- Job: close the upright gap between a drone's plastic belly shell and the front face of a metal frame corner, against rain and dust.
- Datum: the centre of the corner; x outboard, z up. The face is flat and upright, from z = -34 to 34, and reaches x = 22.
- Shell: its side wall starts 2 mm ahead of the face at z = -34 and 4.4 mm ahead at z = 30, and runs forward. Its inside is at x = 13.3 at z = -34, 16.1 at z = 5 and 16.5 at z = 30.
- At z = 30 a rubber gasket, squeezed to 1.2 mm, lies on the shell's edge under a top cover, which is lowered on. The gasket ends 4.5 mm ahead of the face, and the cover's wall 1.6 mm ahead.
- On the metal's top, at z = 34, lies a foam pad 2 mm thick.
- The shell is fitted from the front and comes off for service, while the seal stays on the metal.
- The wall is thin and must not be bulged.
- Both hands are needed, four to an aircraft, 400 a year.

The wall isn't straight: it leans in below z = 5. A straight strip would be crushed at one end or loose at the other, so the strip is cut to the wall's own bent line.

Closed-cell foam keeps water out and pushes only lightly on the thin wall. The strip is 7 mm wide, and its outer edge stands 2 mm beyond the wall's inside from z = 5 up, but nothing backs it inboard: the wall bends it aside more than it squeezes it, and the two press on each other only lightly. The shell's square edge comes at those 2 mm end-on, so each time the shell goes on, hold the strip inboard with a thin plastic sheet that reaches from the metal to ahead of the strip, and draw the sheet out upward. At the foot the overlap falls to 1.2 mm, which is the place to watch in a spray test.

It stands 10 mm forward from the metal, which gives the wall a band to press on, 8 mm broad at the foot and 5.6 at the top, and the glue a foot 7 mm wide. It runs from z = -34 to 30, where it meets the gasket, but not in the last 4.5 mm before the metal. There rain would pass over a plain strip, through a gap 1.2 mm high under the cover's wall and 1.6 mm wide up the face. Each strip therefore has a tab of 2 mm foam, 9 mm wide, glued 4.5 mm along its top from the metal and 6 mm up the face, where it joins the pad. The cover's wall squeezes it to those 1.2 and 1.6 mm.

The tab stands 2 mm further out than the strip, because the shell's end bends both inboard by up to 2 mm. A tab flush with the strip would there slip out from under the cover's wall, whose inside is at x = 16.5 like the shell's. Close to the metal the tab shows 1.5 mm outside the cover, and it gives way when the plastic sheet is drawn up past it. It only butts on the gasket's end, so watch that place too in the spray test.

Flat sheet cut on the laser can be turned over for the other hand, before its tab is glued on.

The model, in build123d:

```python
"""Side seal. On a corner block's front face, up to the cover gasket, and pressed by the shell's wall; y is its height, and z runs forward from the metal."""

import math
from build123d import *

FRAME_Z = 555  # height of the corner's centre over the ground
DRAFT = 1
RAIL_X = 170
BLOCK_H = 68
COVER_WALL = 2.5
SEAM_Z = 585
COVER_BACK = -332
COVER_PLAN = [(106, -528), (168, -488), (189, -428), (189, COVER_BACK)]
CREASE_Z = 560
TUCK = (13, 11, 6, 4)
STRIP_T = 6
SIDE_SEAL_T = 10
SQUEEZE = 2
TAB_T, TAB_ALONG, TAB_UP, TAB_OUT = 2, 4.5, 6, 2  # thickness; reach along the strip's top, up the metal's face, and out beyond the strip


def sin(a):
    return math.sin(math.radians(a))


def tan(a):
    return math.tan(math.radians(a))


def face_of(corners):
    """A face from corners (arrive, middle, leave) that are joined by straight lines."""
    edges = []
    for (a, middle, b), (c, _, _) in zip(corners, corners[1:] + corners[:1]):
        if (b - a).length > 1e-6:
            edges.append(Edge.make_three_point_arc(a, middle, b))
        if (c - b).length > 1e-6:
            edges.append(Edge.make_line(b, c))
    face = Face(Wire(edges))
    return face if face.normal_at().Z > 0 else -face


def outline(points):
    """A polygon through (x, y) or (x, y, corner radius)."""
    corners = []
    for before, here, after in zip(points[-1:] + points[:-1], points, points[1:] + points[:1]):
        p, r = Vector(here[:2]), here[2] if len(here) > 2 else 0
        u, v = (Vector(before[:2]) - p).normalized(), (Vector(after[:2]) - p).normalized()
        half = u.get_angle(v) / 2
        corners.append((p + u * r / tan(half), p + (u + v).normalized() * (r / sin(half) - r), p + v * r / tan(half)) if r else (p, p, p))
    return face_of(corners)


def shifted(points, by):
    return [(x + by[0], y + by[1]) for x, y in points]


CREASE_IN = (SEAM_Z - CREASE_Z) * tan(DRAFT)


def foam(points, thickness):
    with BuildPart() as pad:
        with BuildSketch():
            add(outline(points))
        extrude(amount=thickness)
    return pad.part


wall, low, high = COVER_PLAN[-1][0] - COVER_WALL - RAIL_X + SQUEEZE, -BLOCK_H / 2, SEAM_Z - FRAME_Z
edge = [(wall - TUCK[-1], low), (wall - CREASE_IN, CREASE_Z - FRAME_Z), (wall, high)]

strip = foam(edge + shifted(edge[::-1], (-STRIP_T - 1, 0)), SIDE_SEAL_T)

# The tab shuts the way over the strip's top: one leg lies on the strip, the other stands against the metal
inner, outer = wall - STRIP_T - 1, wall + TAB_OUT
tab = [foam([(inner, high), (outer, high), (outer, high + up), (inner, high + up)], ahead) for up, ahead in ((TAB_T, TAB_ALONG), (TAB_UP, TAB_T))]

with BuildPart() as seal:
    add([strip, *tab])

result = seal.part
```
